Close the tall rear of a rover's electronics housing, and make the closure removable for service. Datum: top of the housing's floor, y rearward from the rover's middle. Two side panels, 129 mm apart inside, end at z 92 on top (from y 69), at y 148 behind, and below on a line that falls forward at 15° from y 148, z 11. M3 screws come in through them at y 88, z 78 and at y 137, z 42. In the left panel, at y 116, z 70, a rubber grommet lets in the stop switch's wires; its lip is 10 mm across and stands 1 mm inward. The floor ends at y 105.

A keypad is fixed from below at y 110: body 54 x 42 mm, flange with M3 threads at 61 x 49 mm. A 4 mm lid lies over it and carries 3 N of payload, plus about 10 N from a finger. Warm air from the boards must get out. It is used in dry weather; one a year.

One sheet can form the top, the back and the sloping tail with two bends and no joint between them. I use 1.5 mm 5052, laser-cut and powder-coated. It is 128.6 mm wide, 0.2 mm clear of each panel.

Four tabs, 14 mm wide and folded inward from the edges, lie against the panels and hold clinch nuts for the side screws. After four screws the whole shell is lifted 5 mm and then draws off backwards; it goes on again the same way. Without the lift the upper left tab, which reaches down to z 71, would catch the grommet's lip, whose top is at z 75, and the wires in it. Slots of 1.5 mm beside each tab keep its bend from tearing. The tabs are bent first, while the sheet is still flat, then the tail and the top.

The keypad's opening leaves 35.6 mm of sheet across the top. With 13 N in the middle of the span it sees 13 × 129 / 4 / (35.6 × 1.5² / 6) = 31 MPa, far below yield. Nine upright slots of 36 x 3 mm in the back let the warm air out.

The part in CadQuery (millimetres):

```python
"""Back shell."""

import math
import cadquery as cq

M2, M2_5, M3, M4 = 2, 2.5, 3, 4
CLEAR = {M2: 2.4, M2_5: 2.9, M3: 3.4, M4: 4.5}
CLINCH_HOLE = 4.2
SHEET = 1.5
HOUSE_W = 132
INSIDE = HOUSE_W / 2 - SHEET
ROOF_H = 48
VALLEY_Y = 6
SLOPE = 35
TOP_H, BACK_Y, TAIL_H, TAIL_Y, TAIL_SLOPE = 92, 148, 11, 106, 15
PEAK_Y = VALLEY_Y + (TOP_H - ROOF_H) / math.tan(math.radians(SLOPE))
TAB_W, TAB_RIM = 14, 7
TOP_TAB = (88, 14)
BACK_TAB = (42, 11)
LID_Y = 110
KEYPAD = (54, 42)
KEYPAD_HOLES = (61, 49)


def grid(pitches, y=0):
    """The four corners of a hole pattern."""
    return [(s * pitches[0] / 2, y + e * pitches[1] / 2) for s in (1, -1) for e in (-1, 1)]


TOP_FACE = cq.Plane((0, 0, TOP_H), (1, 0, 0), (0, 0, 1))
BACK_FACE = cq.Plane((0, BACK_Y, 0), (-1, 0, 0), (0, 1, 0))
BACK_TABS = [(TOP_FACE, TOP_TAB), (BACK_FACE, BACK_TAB)]


def bent_sheet(plane, line, half_width, thickness=SHEET):
    """Sheet that lies to the left of a line with left turns, bent with an inside radius of one thickness."""
    points = [cq.Vector(*p) for p in line]
    ways = [(b - a).normalized() for a, b in zip(points, points[1:])]
    lefts = [cq.Vector(-w.y, w.x) for w in ways]
    inner = [
        p + (a + b) * (thickness / (1 + a.dot(b)))
        for p, a, b in zip(points, lefts[:1] + lefts, lefts + lefts[-1:])
    ]
    sheet = cq.Workplane(plane).polyline(points + inner[::-1]).close().extrude(half_width, both=True)
    for k in range(1, len(points) - 1):
        for corner, radius in ((points[k], 2), (inner[k], 1)):
            middle = sheet.plane.toWorldCoords(corner).toTuple()
            sheet = sheet.edges(cq.selectors.NearestToPointSelector(middle)).fillet(radius * thickness)
    return sheet


def side_tabs(depth):
    """The two tabs that a cover folds down for the side panels, and the reliefs that they stand in."""
    root = INSIDE - 2 * SHEET
    slots = (
        cq.Workplane("XY")
        .rarray(2 * INSIDE, TAB_W + SHEET, 2, 2)
        .slot2D(7 * SHEET, SHEET)
        .extrude(-SHEET)
    )
    reliefs = (
        cq.Workplane("XY")
        .pushPoints([(INSIDE, 0), (-INSIDE, 0)])
        .rect(4 * SHEET, TAB_W)
        .extrude(-SHEET)
        .union(slots)
    )
    hole = cq.Workplane("YZ", origin=(INSIDE, 0, -depth)).circle(CLINCH_HOLE / 2).extrude(-SHEET)
    tabs = (
        bent_sheet("XZ", [(INSIDE, -depth - TAB_RIM), (INSIDE, 0), (root - SHEET, 0)], TAB_W / 2)
        .edges("|X")
        .edges("<Z")
        .fillet(3)
        .cut(hole)
        .mirror("YZ", union=True)
    )
    return reliefs.val(), tabs.val()


COVER_HALF = INSIDE - 0.2

keypad_cutout = (
    cq.Workplane("XY", origin=(0, LID_Y, TOP_H))
    .rect(KEYPAD[0] + 0.6, KEYPAD[1] + 0.6)
    .extrude(-SHEET)
    .edges("|Z")
    .fillet(3)
    .pushPoints(grid(KEYPAD_HOLES))
    .circle(CLEAR[M3] / 2)
    .extrude(-SHEET)
)

vents = (
    cq.Workplane(BACK_FACE)
    .center(0, TOP_H * 0.6)
    .rarray(10, 1, 9, 1)
    .slot2D(36, 3, 90)
    .extrude(-SHEET)
)

tail = (TAIL_Y, TAIL_H - (BACK_Y - TAIL_Y) * math.tan(math.radians(TAIL_SLOPE)))
shell = bent_sheet("YZ", [tail, (BACK_Y, TAIL_H), (BACK_Y, TOP_H), (PEAK_Y + 1, TOP_H)], COVER_HALF)
for face, (along, depth) in BACK_TABS:
    reliefs, tabs = side_tabs(depth)
    place = cq.Location(face) * cq.Location((0, along, 0))
    shell = shell.cut(cq.Workplane(obj=reliefs.moved(place))).union(cq.Workplane(obj=tabs.moved(place)))

result = shell.cut(keypad_cutout).cut(vents)
```
